Toothed-belt pulleys on a robot's three drives slide onto 16 mm shafts with a 5 mm key, and this part keeps pulley and key from creeping off. The pulley's outer face stands 0.5 or 10.5 mm beyond the shaft's end, its keyway reaches 10.3 mm from the axis, and its tooth roots begin 21 mm from the axis; the shaft has an M5 thread in its end. Sideways belt forces stay below about 100 N, but the drive reverses all day. Yearly need: 600.

Because the pulley stands proud of the shaft in both cases, a flat disc under the end screw presses on the pulley and not on the shaft. The same disc therefore fits all three drives.

Its diameter of 24 mm covers the keyway's corners with 1.4 mm to spare, so the key can't get out, and it stays well inside the tooth roots. The hole is 5.5 mm for the M5 screw.

The disc spans an open bore, so hard tightening would dish it. With only 100 N to hold, 2 mm of S235 is enough if the screw is tightened lightly and secured with thread locker against the reversing. It is laser-cut and zinc-plated.

CAD program (CadQuery, mm):

```python
"""Pulley washer."""

import cadquery as cq

STRIP = 2
METRIC = {3: (0.5, 3.4, 6.5, 5.5, 3, 2.5), 4: (0.7, 4.5, 8, 7, 4, 3), 5: (0.8, 5.5, 10, 8.5, 5, 4), 6: (1, 6.6, 11, 10, 6, 5),
          8: (1.25, 9, 15, 13, 8, 6), 10: (1.5, 11, 18, 16, 10, 8), 16: (2, 17.5, 26, 24, 16, 14)}

bore = METRIC[5][1]
outside = 24
length = STRIP

result = cq.Workplane("XY").circle(outside / 2).circle(bore / 2).extrude(length)
```
